- Supports one end of the beam from which a machine's tool lift hangs.
- Lies lengthwise between two 30 mm square cross tubes whose facing sides are 240 mm apart. Its top must be level with theirs, as a 1.5 mm plate lies over all three.
- The beam is 80 mm wide. Its end stands on the plate over this piece, centred 190 mm from the front cross tube.
- Load from the beam's end: 1,185 N downward, with the bump included.
- Painted with the frame after welding; used in rain and mud.
- Yearly number: 100.

The plate is too thin to carry the beam, so the load must go straight down into a tube and out to both cross tubes. The same 30 mm square section makes the top level without shims.

As a beam pinned at both ends, it sees 1,185 × 190 × 50 / 240 = 47 N m. With a 1.5 mm wall the section modulus is about 1,460 mm³, which gives 32 MPa. S235 is ample in the tube itself; the end welds deserve the care, and their tops are dressed flush for the plate.

The piece is sawn square to 240 mm. Welding closes both ends, so a 4 mm hole in the middle of the underside lets the hot air out. On that side it can't collect rain.

CAD program (CadQuery, mm):

```python
"""Lift stiffener."""

import cadquery as cq

VENT_D = 4  # lets the air out of a tube that is welded shut
TUBE_INSIDE_R = 1.5
FRAME_TUBE = (30, 30, 1.5)
BAR, HEIGHT, WALL = FRAME_TUBE
POST_X = (15, 285, 805, 1075)
STIFFENER_L = POST_X[1] - POST_X[0] - BAR

bore = (
    cq.Workplane("XY")
    .box(STIFFENER_L, BAR - 2 * WALL, HEIGHT - 2 * WALL, centered=(False, True, True))
    .edges("|X")
    .fillet(TUBE_INSIDE_R)
)
vent = (
    cq.Workplane("XY", origin=(STIFFENER_L / 2, 0, -HEIGHT / 2))
    .circle(VENT_D / 2)
    .extrude(2 * WALL)
)

stiffener = (
    cq.Workplane("XY")
    .box(STIFFENER_L, BAR, HEIGHT, centered=(False, True, True))
    .edges("|X")
    .fillet(WALL + TUBE_INSIDE_R)
    .cut(bore)
    .cut(vent)
)

result = stiffener
```
